This sliding link closes one half of a changeover switch when the handle turns anticlockwise, and must hold it open when the handle turns clockwise. One per switch, 20,000 a year, greased.

From the shaft's axis, x right, y up, in mm, link open; it closes 20 to the left. A 5 mm crank pin on a 22 mm radius starts at 45° above x and turns 90° either way. It pushes the link fully home, yet a spring may throw the link 11 ahead of it. A 12.9 mm sleeve surrounds the shaft.

The link carries a 4 mm toggle pin from (-4, -24.5), which rises 4.1 in mid-stroke. Guides with 4 mm tenons sit at (-4.5, 11) and (35.5, -13.5) and run in a plate in front. Between that plate and the crank are 3.5 mm.

Clear a 9 mm column at (-24.5, 29) and a wall at x = -34.8. At the end stop, 10 Nm on the handle gives 640 N at the pin.

One window does both jobs, so there is no separate interlock to leave out. Above the shaft it is 16 mm wide: 5 mm of pin and 11 mm for the link to run ahead. Its left edge is at x = 1.9, where the pin's last position has pushed the link 20 mm.

Turned clockwise, the pin follows an arc of 24.7 mm radius. The pin's outside runs at 24.5 mm, so the link can't close past it. The arc stops 0.8 mm beyond the pin's end position. A crank fitted one flat off clockwise either hits that end or idles. One flat off the other way, its pin stands outside the open link, and idles or jams against the cut corner. Neither closes anything.

A 13.5 mm slot clears the sleeve. The fork for the toggle pin is 4.3 mm wide and open below, so the pin can rise. The upper left corner is cut off and passes the column by 0.5 mm.

I blank it from 3 mm 16MnCr5 and case harden it, because the pins rub on its edges. The guides' tenons are riveted flush in countersinks, as the crank turns only 0.3 mm behind.

CAD program (CadQuery, mm):

```python
"""Drive link. Drawn open, about the shaft. The crank pin works in a window above the shaft. Turned the other way,
the pin runs idle along the arc and keeps the link from closing. The arc ends there. A crank that is set wrongly jams or idles, and closes nothing."""

from math import cos, radians, sin, sqrt
import cadquery as cq

SHAFT_X, SHAFT_Y = (90, 3.5)
JOURNAL = 13
TENON = 4
TENON_HEAD = 5.8
THICK = 3
CRANK_R = 22
CRANK_PIN = 5
CRANK_REST = 45
LINK_TRAVEL = 20
LINK_RUN = 11
PIVOT = (76, -31)
LEVER_ARM, LEVER_REST = LINK_TRAVEL / sqrt(2), 45
TOGGLE = (PIVOT[0] + LEVER_ARM * cos(radians(LEVER_REST)), PIVOT[1] + LEVER_ARM * sin(radians(LEVER_REST)))
GUIDES = [(85.5, 14.5), (125.5, -10)]
GUIDE_END = 131
TOGGLE_PIN = 4


def outline(*corners):
    """A polygonal plate; a corner (x, y, r) is rounded."""
    plate = cq.Workplane("XY").polyline([c[:2] for c in corners]).close().extrude(THICK)
    for x, y, r in (c for c in corners if len(c) == 3):
        plate = plate.edges(cq.selectors.NearestToPointSelector((x, y, THICK / 2))).fillet(r)
    return plate


hand = 1

sweep, reach = CRANK_R + CRANK_PIN / 2 + 0.2, CRANK_R * cos(radians(CRANK_REST))
push = LINK_TRAVEL - reach - CRANK_PIN / 2 - 0.05
pull, top, idle = push + CRANK_PIN + LINK_RUN, hand * (sweep + 0.15), -hand * (reach + CRANK_PIN / 2 + 0.8)
half, end = 28.5, GUIDE_END - SHAFT_X

window = outline((push, idle, 2), (push, top, 2), (pull, top, 2), (pull, 0), (push + 2 * CRANK_PIN, idle))
arc = (
    cq.Workplane("XY")
    .circle(sweep)
    .extrude(THICK)
    .intersect(
        cq.Workplane("XY")
        .box(sweep, sweep - idle, THICK, centered=False)
        .translate((push + CRANK_PIN, idle, 0))
    )
)
# room for the sleeve
sleeve = (
    cq.Workplane("XY")
    .center(LINK_TRAVEL / 2, 0)
    .slot2D(LINK_TRAVEL + JOURNAL + 0.5, JOURNAL + 0.5)
    .extrude(THICK)
)
# fork for the toggle pin
fork = (
    cq.Workplane("XY")
    .center(TOGGLE[0] - SHAFT_X, PIVOT[1] + LEVER_ARM - SHAFT_Y - 10)
    .slot2D(21 + TOGGLE_PIN + 0.3, TOGGLE_PIN + 0.3, 90)
    .extrude(THICK)
)

link = (
    outline((-13, -half, 2), (21, -half, 4), (end, -19, 4), (end, -7, 4), (22, half, 4), (2, half, 5), (-13, 13, 4))
    .cut(window)
    .cut(arc)
    .cut(sleeve)
    .cut(fork)
)

# countersunk from below; the YX plane looks down and takes (y, x)
result = (
    link.copyWorkplane(cq.Workplane("YX"))
    .pushPoints([(y - SHAFT_Y, x - SHAFT_X) for x, y in GUIDES])
    .cskHole(TENON + 0.1, TENON_HEAD, 90)
)
```
